We need the front half of the grey skirt round a shop robot's wheels. It hides them and is also the bumper: the 80 kg robot may hit things at 0.55 m/s. 300 a year, with cheap tooling.

Datum: x forward and y left from the body's middle, z from the floor.
- The rear half meets it at x = 0, with a 1.5 mm joint.
- On the left it starts at a tower plate whose front face is at x = 107.
- Tyres: 200 diameter, axle at x = 135, outer faces at y = ±253, 8 mm of travel up and down.
- Small brackets tie its inside wall, between z 217 and 258, to rubber mounts at (49, −240) and (183, ±233).
- A front hatch, 420 wide with R12 upper corners, reaches from the lower edge to z = 204.
- A trim insert, 135.4 by 49.4, sits in the right side at x = 173, z = 131.

Scanners look over it: nothing above z = 273. Stay within x = 330 and y = ±300, and 35 off the floor.

A shell over 500 mm wide at 300 a year suits thermoforming better than an injection mould. I form it in ABS to a 3 mm wall, over a tool that leaves along x.

The sides therefore toe in 1.5° toward the front. The faces are crowned, at 1,600 mm radius in front and 5,000 at the sides, so that they are not flat sheets. The chin is rounded at 110 mm and the upright corners at 42.

The side stands 286 from the middle at its foot, which leaves about 23 mm between the tyre and the inside wall at the axle, and 18 near the tyre's front. The upper edge turns inward on a 24 mm shoulder and is trimmed at z = 271, under the scanners' view. The lower edge is at 40.

Routing opens the hatch's place, 423 wide and up to z = 205.5, for a 1.5 mm joint. It runs out through the lower edge. The insert's opening is 136 by 50. The rear edge stops 0.75 short of x = 0, half the joint.

The part in CadQuery (millimetres):

```python
"""Front skirt."""

import math
import cadquery as cq

WALL = 3
SEAM = 1.5
DRAFT = 1.5
END_CROWN = 1600
SIDE_CROWN = 5000
CORNER_R = 42
SKIRT = {"z": 40, "front": (307, 1), "side": (286, 1.2)}
SKIRT_TOP, SKIRT_KEEL, SHOULDER_R, CHIN_R = 271, 15, 24, 110
COVER_TOP = 683
SCOOP = (173, 131, 136, 50)
HATCH_HALF = 210
HATCH_TOP = 204
HATCH_R = 12
TOWER_X = -30
TOWER_HALF = 137
TOWER_IN = 135
TOWER_R = 35
ROOT = 10      # the halves' forms run on this far past the seam


def rounded(width, height, radius):
    return cq.Sketch().rect(width, height).vertices().fillet(radius)


def slope(degrees):
    return math.tan(math.radians(degrees))


def heading(degrees):
    return cq.Vector(math.cos(math.radians(degrees)), math.sin(math.radians(degrees)), 0)


def crown(face, way, radius, t, yaw=0):
    """What lies behind one crowned, leaning face."""
    distance, lean = SKIRT[face]
    out = heading(way + yaw)
    normal = (out + cq.Vector(0, 0, slope(lean))).normalized()
    up = (cq.Vector(0, 0, 1) - out * slope(lean)).normalized()
    foot = heading(way) * distance + cq.Vector(0, 0, SKIRT["z"]) - normal * radius - up * 400
    return cq.Workplane(cq.Plane(foot, normal * -1, up)).circle(radius - t).extrude(1200)


def skirt_form(t=0):
    """The front half of the skirt; its drafted top and bottom are trimmed away."""
    top, fall = SKIRT_TOP + 2 * WALL - t, 340 * slope(DRAFT)
    form = (
        cq.Workplane("XZ", origin=(0, 320, 0))
        .polyline([(-ROOT, SKIRT_KEEL + t - fall), (330, SKIRT_KEEL + t), (330, top), (-ROOT, top + fall)])
        .close()
        .extrude(640)
        .intersect(crown("front", 0, END_CROWN, t))
        .intersect(crown("side", 90, SIDE_CROWN, t, -DRAFT))
        .intersect(crown("side", -90, SIDE_CROWN, t, DRAFT))
    )
    # chin
    form = (
        form.edges()
        .filter(lambda e: abs(e.Center().y) < 1 and e.Center().x > 100 and e.Center().z < 100)
        .fillet(CHIN_R - t)
    )
    # corners, round both sides
    form = (
        form.faces()
        .filter(lambda f: abs(f.Center().y) > 150)
        .edges()
        .filter(lambda e: e.Center().z < SKIRT_TOP - 30 and e.Center().x > 0)
        .fillet(CORNER_R - t)
    )
    # shoulder
    return form.faces(">Z").edges().filter(lambda e: e.Center().x > 0).fillet(SHOULDER_R - t)


def scoop_plane(form):
    """On the right face of the skirt, but square to the left face, on which the cover lies under the router."""
    x, z = SCOOP[:2]
    line = cq.Edge.makeLine(cq.Vector(x, 0, z), cq.Vector(x, -400, z)).intersect(form.val())
    hit = cq.Vector(*min((v.toTuple() for v in line.Vertices()), key=lambda p: p[1]))
    skin = form.faces("<Y").val().normalAt(hit)
    normal = cq.Vector(-skin.x, skin.y, -skin.z)
    return cq.Plane(hit, cq.Vector(0, 0, 1).cross(normal), normal)


outer = skirt_form()

tower_gap = (
    cq.Workplane("XY", origin=(TOWER_X, TOWER_IN + 200, 0))
    .placeSketch(rounded(2 * TOWER_HALF, 400, TOWER_R))
    .extrude(COVER_TOP)
)

hatch_opening = (
    cq.Workplane("YZ", origin=(200, 0, SKIRT["z"]))
    .placeSketch(rounded(2 * (HATCH_HALF + SEAM), 2 * (HATCH_TOP + SEAM - SKIRT["z"]), HATCH_R + SEAM))
    .extrude(200)
)

scoop_opening = (
    cq.Workplane(scoop_plane(outer))
    .workplane(offset=-40)
    .placeSketch(rounded(SCOOP[2], SCOOP[3], 8))
    .extrude(80)
)

trim = cq.Workplane("XY", origin=(SEAM / 2, -400, SKIRT["z"])).box(
    400 - SEAM / 2, 800, SKIRT_TOP - SKIRT["z"], centered=False
)

result = (
    outer.cut(skirt_form(WALL))
    .intersect(trim)
    .cut(tower_gap)
    .cut(hatch_opening)
    .cut(scoop_opening)
)
```
